On a welding carriage's arm, a toothed round bar feeds the torch forward by a knob. This piece holds the bar square across the arm's rod.

Datum: a point on the rod's axis. x runs along the rod toward the carriage, minus y to the torch, z up.

- Rod: 21.96 mm, along x; the piece must clamp on it at any angle.
- Toothed bar: 21.96 mm, along y at x 0, z 26, sliding 180 mm. Its pitch line is 9 mm toward plus x.
- Pinion: upright axis, 18 teeth, module 1, 18 mm long. Its bush presses into a 21 mm bore from above, 8 mm deep.
- A 4.2 mm keyway on top of the bar always covers y 13 to 45. An M6 screw with a 4 mm dog must lock there.
- A clamp on the rod begins at x -20.
- Load: 49 N at x -113, y -277.
- 150 a year.

Rod and bar cross 26 mm apart, which leaves 4 mm of metal between their bores. One milled block of 6061 keeps both axes and the pinion's in line. It is hard anodised, since the bar slides in it.

The bar's bore is 75 mm long, 25 mm of it in a sleeve toward the torch. With 0.04 mm of play the torch then rocks only about 0.15 mm either way. A bore as short as the block would add half as much again.

The pinion's axis lies at x 18, its pitch radius of 9 mm beyond the pitch line. Its 21 mm bore clears the 20 mm tips and opens into the bar's bore.

The load turns the piece about the rod with 49 x 277 = 13.6 N m. A slit from the rod's bore to the back is drawn shut by an M8 screw, sunk from above at x 24, clear of the bar. The lock screw stands at y 19, inside the keyway's cover.

CAD program (FreeCAD, mm):

```python
"""Rack holder."""

import FreeCAD as App
import Part
from FreeCAD import Vector

X, Y, Z = Vector(1, 0, 0), Vector(0, 1, 0), Vector(0, 0, 1)
CLEAR = {2.5: 2.9, 3: 3.4, 4: 4.5, 5: 5.5, 6: 6.6, 8: 9}  # ISO 273 medium
COUNTERBORE = {3: 6.5, 4: 8, 5: 10, 6: 11, 8: 14}
LEAD_IN = 0.5
EDGE = 1
SLIT = 1.5
ROD_D = 22
FINE_MODULE, FINE_TEETH = 1, 18
FINE_R = FINE_MODULE * FINE_TEETH / 2
RACK_RISE = 26
FEED_PINION_Y = -6
RACK_HOLDER = ((-19, 35), (-20, 30), (-16, 45))
RACK_SLEEVE = -45
RACK_CLAMP_SCREW = (24, 21)
RACK_LOCK_Y = 19
BUSH_D = 21
BUSH_SEAT = 8
FEED_FACE = 18
ROUND_RACK_PITCH = 9


def about(width, middle=0):
    return middle - width / 2, middle + width / 2


def block(xs, ys, zs, radius=0):
    """A box between limits, with its edges along Y rounded."""
    box = Part.makeBox(xs[1] - xs[0], ys[1] - ys[0], zs[1] - zs[0], Vector(xs[0], ys[0], zs[0]))
    if radius:
        box = box.makeFillet(radius, [e for e in box.Edges if e.BoundBox.YLength > 1])
    return box


def boss(diameter, point, way, length):
    return Part.makeCylinder(diameter / 2, length, point, way)


def holes(part, diameter, point, way, depth):
    return part.cut(boss(diameter, point, way, depth))


def countersinks(part, mouth, diameter, point, way):
    return part.cut(Part.makeCone(mouth / 2, diameter / 2, (mouth - diameter) / 2, point, way))


def bores(part, diameter, point, way, depth, through=False):
    """Fitting holes with a lead-in, at both ends if they go through."""
    part = holes(part, diameter, point, way, depth)
    part = countersinks(part, diameter + 2 * LEAD_IN, diameter, point, way)
    if through:
        part = countersinks(part, diameter + 2 * LEAD_IN, diameter, point + way * depth, -way)
    return part


def capped_holes(part, size, point, way, depth, head):
    """For ISO 4762 screws whose heads bear so far under the face."""
    part = holes(part, CLEAR[size], point, way, depth)
    return holes(part, COUNTERBORE[size], point, way, head)


def break_ends(part, ends, size=EDGE):
    """Chamfers the rim of the outermost faces along Y."""
    rims = [e for e in part.Edges if any(abs(e.CenterOfMass.y - y) < 0.01 for y in ends)]
    return part.makeChamfer(size, rims)


HOLDER_TOP = RACK_HOLDER[2][1]
FEED_PINION = (ROUND_RACK_PITCH + FINE_R, FEED_PINION_Y)
FEED_FOOT = HOLDER_TOP - BUSH_SEAT - FEED_FACE - 0.2

xs, ys, zs = RACK_HOLDER
holder = block(xs, ys, zs, 3)
holder = holder.fuse(boss(28, Vector(0, ys[0], RACK_RISE), -Y, ys[0] - RACK_SLEEVE)).removeSplitter()
holder = break_ends(holder, (RACK_SLEEVE, ys[1]))
holder = bores(holder, ROD_D, Vector(0, RACK_SLEEVE, RACK_RISE), Y, ys[1] - RACK_SLEEVE, through=True)
holder = bores(holder, ROD_D, Vector(xs[1], 0, 0), -X, xs[1] - xs[0])
holder = bores(holder, BUSH_D, Vector(*FEED_PINION, HOLDER_TOP), -Z, HOLDER_TOP - FEED_FOOT + 0.2)
holder = holes(holder, 6, Vector(0, RACK_LOCK_Y, HOLDER_TOP), -Z, HOLDER_TOP - RACK_RISE)
holder = holes(holder, 8, Vector(*RACK_CLAMP_SCREW, 0), -Z, -zs[0])
holder = capped_holes(holder, 8, Vector(*RACK_CLAMP_SCREW, HOLDER_TOP), -Z, HOLDER_TOP, 18)
holder = holder.cut(block(xs, (0, ys[1]), about(SLIT)))

result = holder.removeSplitter()
Part.show(result)
```
